- A ring track closes round a pipe in two halves. This pin gives a draw latch something to pull on while the joint's bolts go in.
- It sits in a 12 mm reamed bore, 82 mm long, centred on the track's middle. A set screw reaches the bore at mid-length.
- The track's edges are 50 mm from the middle. The latch must hang outside them, on either side.
- The latch is 14 mm thick, with 10.6 mm holes, and turns on the pin as it closes.
- Pull: up to 500 N, anywhere along the free end.
- Rain, mud and rough handling; the latch comes off after every job.

A latch on either side means a symmetrical pin that sticks out at both ends. I make it 180 mm long from bright stainless bar, which needs no coating to wear off under the latch.

The middle 106 mm is ground to 11.96 mm, for 0.04 mm of play in the bore. Both ends are turned to 10 mm for the latch's holes. The shoulders stand 53 mm from the middle, so they hold the latch 3 mm outside the track's edge. Each end leaves 37 mm for a latch 14 mm thick, and its 1 mm chamfer helps the latch on.

The worst pull is with the latch at the very end, 30 mm from the shoulder. There 500 N × 30 mm = 15 N m on 98 mm³ gives 153 MPa, below the steel's yield of roughly 240 MPa.

The model, in CadQuery:

```python
"""Joint pin. The draw latch goes over the two pins of a joint and pulls it together for its bolts."""

import cadquery as cq

SLIP = 0.04
PIN_D = 12
PIN_L = 180
PIN_END_D = 10
PIN_BODY = 106

body = cq.Workplane("XY").cylinder(PIN_BODY, (PIN_D - SLIP) / 2)

pin = (
    cq.Workplane("XY")
    .cylinder(PIN_L, PIN_END_D / 2)
    .faces("<Z or >Z")
    .edges()
    .chamfer(1)
    .union(body)
)

result = pin
```
